Between the two side plates of a rover's wheel sits a distance piece that sets their gap and centres them. The eight wheels count toward a 25 kg limit for the whole rover, so weight matters.

- The plates are 2 mm thick with 26.3 mm centre holes, and must stand 44 mm apart.
- The wheel fits over a hub spigot of 21.9 mm. The hub's face must bear on the plate, not on this part.
- Three M4 screws on a 47.5 mm circle pass through and clamp the wheel to the hub, at about 2 kN each. The plates have six holes there.
- Rollers turn outside a 110 mm circle.
- The wheel transmits up to 6.3 N m.
- Required: 800 a year.

The part is a thick washer in compression, made of aluminium 6061-T6. It weighs about 0.26 kg; in PA6 it would be 0.11. Over eight wheels nylon would save 1.2 kg, but it wouldn't keep the screws tight. It is turned from bar and drilled, with no mould to pay for.

The body is 44 mm long and 58 mm across, which leaves 3 mm of wall outside the screw holes. Clamped with 6 kN over some 2,000 mm² of end face, it sees 3 MPa on average. At the outer end, though, each screw's 2 kN comes in under a 7 mm head, and the 2 mm plate spreads it to a ring only about 11 mm across, or 80 mm²: that is 25 MPa, where nylon should bear no more than about 10 for long. The screws are stretched by only some 0.05 mm, so a little creep would slacken them. The aluminium yields only above 240 MPa, and doesn't creep at 25. With it the rover weighs 22.4 kg, against 21.2 with nylon, still under its 25.

A 26 mm boss at each end centres the plate. It stands out 1.7 mm, less than the plate's 2 mm, so the hub bears on the plate. The 22 mm bore slides over the spigot.

There are six 4.5 mm screw holes, as in the plates, so any of them can take the three screws.

CAD program (build123d, mm):

```python
"""Wheel spacer, of aluminium 6061-T6: nylon would creep under the screws."""

from build123d import *

CLEAR = {2.5: 2.9, 3: 3.4, 4: 4.5, 5: 5.5, 6: 6.6}  # clearance holes, ISO 273
EDGE = 0.3  # edge break and lead-in of machined pieces
STAR_T = 2
STAR_GAP = 44
BOLT_PCD = 47.5
BOLT_HOLES = 6
WHEEL_SPACER_D, WHEEL_PILOT, WHEEL_BORE = 58, 26, 22
WHEEL_PILOT_L = STAR_T - 0.3  # so that the hub bears on the plate

with BuildPart() as spacer:
    Cylinder(WHEEL_SPACER_D / 2, STAR_GAP)
    Cylinder(WHEEL_PILOT / 2, STAR_GAP + 2 * WHEEL_PILOT_L)
    Hole(WHEEL_BORE / 2)
    rims = spacer.edges().filter_by(GeomType.CIRCLE).group_by(Axis.Z)
    chamfer(rims[0] + rims[-1], EDGE)
    with PolarLocations(BOLT_PCD / 2, BOLT_HOLES):
        Hole(CLEAR[4] / 2)

result = spacer.part
```
